This is the main body of a watertight 480 V cord connector, used outdoors. It receives a plug's shroud, 63.4 mm outside and 45 mm long, whose 6 mm wide key reaches 38.2 mm from the axis at 6 o'clock. Measured forward from the joint with the rear housing, a separate mouth collar, 79 mm across, starts at 48.5 mm and ends the well at 65 mm; a contact carrier 53.4 mm across enters from the front to a ledge at 10 mm, and its cover bears from behind at −5.5 mm. A lid with ears 29 mm wide overall swings 110 degrees on a 6 mm pin, 48 mm above the axis at 39 mm, until its heels need a stop. A spring of 1.3 mm wire, coiled round the pin at a mean diameter of 9.6 mm, shuts the lid; its 21 mm leg runs rearward, 23 degrees downward, and bears on this housing 7.7 mm to one side of the axis. The rear housing seals over a 48 × 2 O-ring in a 53.2 mm bore, and passes a 150 N pull through two 3.9 mm screws, 34.5 mm either side of the axis. We need 20,000 a year.

A wet housing round live parts, with this many faces, suits injection-moulded PA6 V0: a core forms the well, two side slides the barrel and a top slide the hinge bracket.

The well's floor is at 12 mm, leaving 53 mm for the 45 mm shroud. Barrel and well taper together, which keeps the wall at about 3 mm. A ridge outside carries the keyway.

The collar slides over a 12 mm spigot with a tapered nose for a shear weld. At the back, a 50 mm spigot leaves the O-ring 1.58 mm of radial room, so its 2 mm section is squeezed about 20%.

The screws enter blind holes 3.1 mm across and 12 mm deep, so they open no path for water. Each takes 75 N of the pull.

The bracket's 3 mm cheeks leave about 0.4 mm beside each ear, and a rib between them meets the lid's heels at 110 degrees.

The part in CadQuery (millimetres):

```python
"""Front housing."""

from math import cos, radians, sin, tan
import cadquery as cq

DRAFT = 0.5
SLOPE = tan(radians(DRAFT))
WALL = 3
PLAY = 0.2
WELL_R, KEYWAY_W, KEYWAY_DEPTH = 32.6, 8, 39  # for a shroud of 63.4, whose key is 6 wide and ends up to 38.2 from the axis
MOUTH_Z = 65
FLOOR_Z = 12
NOSE_L = 2
NOSE_ANGLE = 22.5
NECK_R, BARREL_R, RIDGE_W, RIDGE_DEPTH = 28.6, 35.5, 14, 41.2
BARREL_Z, COLLAR_Z, SEAM_FLANGE_R, SEAM_FLANGE_T = 8.8, 48.5, 36.8, 1.2
SPIGOT_R, SPIGOT_L, THROAT_R, SEAT_Z = 25, 5.5, 22.8, 10
LAP_R, LAP_W, LAP_DEPTH, LAP_L = 36, 12.4, 41.1, 12  # the collar's weld spigot
KEY_W, KEY_H = 3, 4  # clocks the carrier
BOSS_X = 34.5
BOSS_R = 5
BOSS_FLANK = 26
BOSS_END_Z = 12
BOSS_TIP_Z = 17.3
BOSS_PILOT, BOSS_PILOT_L = 3.1, 12
BRACKET_W, HINGE_Y, HINGE_Z = 36, 48, 39
BRACKET_EAVE, BRACKET_APEX = 47.5, 55
EYE_RECESS = 0.8
HANG_HOLE, HANG_Y = 4, 40
COLLAR_RIDGE_W = 17
COLLAR_RIDGE_DEPTH = 43.4
HEEL_L, HEEL_T, LID_OPEN, STOP_Y = 11.3, 4, 110, 39.7
STOP_Z = HINGE_Z - HEEL_L * cos(radians(LID_OPEN)) + HEEL_T / 2 * sin(radians(LID_OPEN))
PIN_D = 6
PIN_HEAD_D = 9
WIRE = 1.3
COIL_R = 4.8
COIL_PITCH = 1.4
COILS = 11
BARREL_LEG = 21
BARREL_LEG_DIP = 23
LID_LEG_DIP = 1
LEG_SLOT = 1.7
COIL_SWEEP = COILS * 360 - BARREL_LEG_DIP - LID_LEG_DIP
COIL_W = COIL_PITCH * COIL_SWEEP / 360
GLAND_R = 26.6
GLAND_Z = -2
CARRIER_R = 26.7


def upright(body):
    """Stands a feature that is built along Z up along Y."""
    return body.rotate((0, 0, 0), (1, 0, 0), -90)


def turned(*profile):
    """A profile of (r, z) revolved about Z."""
    return cq.Workplane("XZ").polyline(profile).close().revolve(360, (0, 0, 0), (0, 1, 0))


def rounded(body, radius):
    """The body with the edges of its lowest face rounded."""
    return body.faces("<Z").edges().fillet(radius)


def cone(r, z0, z1, draft=DRAFT):
    """A round of radius r at z0 that narrows toward z1."""
    return turned((0, z0), (r, z0), (r - abs(z1 - z0) * tan(radians(draft)), z1), (0, z1))


def drafted(outline, z0, z1, draft=DRAFT):
    """An outline at z0 that narrows toward z1."""
    body = outline.extrude(abs(z1 - z0), taper=draft)
    if z1 < z0:
        body = body.mirror("XY")
    return body.translate((0, 0, z0))


def block(x0, x1, y0, y1, z0, z1, corner=0, draft=DRAFT):
    """A rectangle at z0 that narrows toward z1."""
    outline = cq.Workplane("XY", origin=((x0 + x1) / 2, (y0 + y1) / 2, 0))
    if corner:
        outline = outline.placeSketch(cq.Sketch().rect(x1 - x0, y1 - y0).vertices().fillet(corner))
    else:
        outline = outline.rect(x1 - x0, y1 - y0)
    return drafted(outline, z0, z1, draft)


def keyed(r, width, depth, z0, z1, corner=1.5, draft=DRAFT):
    """A round with a ridge at 6 o'clock."""
    return cone(r, z0, z1, draft).union(block(-width / 2, width / 2, -depth, 0, z0, z1, corner, draft))


def weld_lap(outline, z0, z1):
    """A shear weld's spigot."""
    step = z1 - NOSE_L
    return outline(0, z0, step, 1).union(outline(-(step - z0) * tan(radians(1)), step, z1, NOSE_ANGLE))


def collar_lap(out, z0, z1, draft):
    return keyed(LAP_R + out, LAP_W + 2 * out, LAP_DEPTH + out, z0, z1, 1.5 + out, draft)


def boss_outline(r, root):
    """A housing screw's boss: a round of radius r whose flanks spread inward to x = root."""
    x, y = BOSS_X + r * sin(radians(BOSS_FLANK)), r * cos(radians(BOSS_FLANK))
    foot = y + (x - root) * tan(radians(BOSS_FLANK))
    return (
        cq.Workplane("XY")
        .moveTo(x, y)
        .lineTo(root, foot)
        .lineTo(root, -foot)
        .lineTo(x, -y)
        .threePointArc((BOSS_X + r, 0), (x, y))
        .close()
    )


def well():
    """Bore and keyway for the plug's shroud, to IEC 60309-2: one cut from the mouth to the floor."""
    return rounded(keyed(WELL_R, KEYWAY_W, KEYWAY_DEPTH, MOUTH_Z, FLOOR_Z), 0.8)


def leg_floor(length, dip):
    """The height at which a leg of the lid spring bears."""
    return HINGE_Y - (COIL_R + WIRE / 2) * cos(radians(dip)) - length * sin(radians(dip))


def pin_seat(side):
    """The hinge pin's hole through one cheek, in an oval recess."""
    face = cq.Plane(origin=(side * BRACKET_W / 2, HINGE_Y, HINGE_Z), xDir=(0, 0, 1), normal=(-side, 0, 0))
    recess = cq.Workplane(face).pushPoints([(-0.6, 0)]).slot2D(PIN_HEAD_D + 1.8, PIN_HEAD_D + 0.4).extrude(EYE_RECESS)
    return recess.union(cq.Workplane(face).circle(PIN_D / 2 + 0.05).extrude(WALL + 0.2))


half, pilot = BRACKET_W / 2, BOSS_PILOT / 2

# hinge bracket: two cheeks, a back wall and the rib that stops the lid
side_plane = cq.Plane(origin=(half, 0, 0), xDir=(0, 0, 1), normal=(-1, 0, 0))  # sketches in (z, y)
housing = (
    cq.Workplane(side_plane)
    .polyline([(BARREL_Z, 25), (COLLAR_Z, 25), (COLLAR_Z, BRACKET_EAVE), (HINGE_Z, BRACKET_APEX), (BARREL_Z, BRACKET_EAVE - 0.5)])
    .close()
    .extrude(BRACKET_W)
    .edges(cq.selectors.BoxSelector((-1, HINGE_Y - 2, 0), (1, BRACKET_APEX + 1, COLLAR_Z - 1)))
    .fillet(4.5)
)
housing = (
    housing.faces("|X")
    .edges(cq.selectors.BoxSelector((-half - 1, BRACKET_EAVE - 2, 0), (half + 1, BRACKET_APEX + 1, COLLAR_Z)))
    .chamfer(0.5)
)
housing = housing.cut(upright(block(WALL - half, half - WALL, -COLLAR_Z - WALL, -BARREL_Z - WALL, BRACKET_APEX, 20)))
housing = housing.union(upright(block(1 - half, half - 1, -STOP_Z - WALL, -STOP_Z + 0.1, STOP_Y - 12, STOP_Y)))
fork = (COIL_W / 2, 0, HINGE_Z - BARREL_LEG * cos(radians(BARREL_LEG_DIP)) + 2)  # seats the spring's leg
housing = housing.union(upright(block(-2.3, 2.3, -3, 3, STOP_Y - 7, STOP_Y - 2)).translate(fork))
housing = housing.cut(
    upright(block(-LEG_SLOT / 2, LEG_SLOT / 2, -4, 4, STOP_Y, leg_floor(BARREL_LEG, BARREL_LEG_DIP))).translate(fork)
)
for side in (-1, 1):
    housing = housing.cut(pin_seat(side))
housing = housing.cut(cone(HANG_HOLE / 2, BARREL_Z, BARREL_Z + WALL + 0.3).translate((0, HANG_Y, 0)))

# barrel with its key ridge, the flange that meets the collar, neck and spigots
housing = housing.union(rounded(keyed(BARREL_R, RIDGE_W, RIDGE_DEPTH, COLLAR_Z, BARREL_Z), 0.8))
housing = housing.union(
    rounded(keyed(SEAM_FLANGE_R, COLLAR_RIDGE_W - 2 * PLAY, COLLAR_RIDGE_DEPTH - PLAY, COLLAR_Z, COLLAR_Z - SEAM_FLANGE_T), 0.6)
)
housing = housing.union(weld_lap(collar_lap, COLLAR_Z, COLLAR_Z + LAP_L))
housing = housing.union(cone(NECK_R + BARREL_Z * SLOPE, BARREL_Z, 0))
# the O-ring is stretched into the groove between this step and the terminal cover's rim
housing = housing.union(cone(GLAND_R - 0.15, 0, GLAND_Z))
housing = housing.union(cone(SPIGOT_R + 0.03, GLAND_Z, -SPIGOT_L))

# pointed screw bosses
boss = drafted(boss_outline(BOSS_R + BOSS_END_Z * SLOPE, 24), BOSS_END_Z, 0)
tip = turned((0, BOSS_END_Z), (BOSS_R, BOSS_END_Z), (0.4, BOSS_TIP_Z), (0, BOSS_TIP_Z)).translate((BOSS_X, 0, 0))
pilot_hole = turned(
    (0, 0), (pilot + 0.7, 0), (pilot, 0.7), (pilot, BOSS_PILOT_L - 2), (0.5, BOSS_PILOT_L), (0, BOSS_PILOT_L)
).translate((BOSS_X, 0, 0))
coring = block(NECK_R - 0.4, NECK_R + 1.6, -5.5, 5.5, 0, BARREL_Z - 1, 0.8)
for angle in (0, 180):
    for body in (boss, tip):
        housing = housing.union(body.rotate((0, 0, 0), (0, 0, 1), angle))
    for body in (pilot_hole, coring):
        housing = housing.cut(body.rotate((0, 0, 0), (0, 0, 1), angle))

# well, the carrier's seat and its key
housing = housing.cut(well())
housing = housing.cut(cone(CARRIER_R + PLAY, FLOOR_Z, SEAT_Z))
housing = housing.cut(rounded(cone(NECK_R - WALL, SEAT_Z, WALL), 1))
housing = housing.union(block(-KEY_W / 2, KEY_W / 2, -CARRIER_R - 0.6, -THROAT_R - 0.5, WALL, SEAT_Z + KEY_H))
housing = housing.cut(cone(THROAT_R, WALL, -SPIGOT_L))

result = housing
```
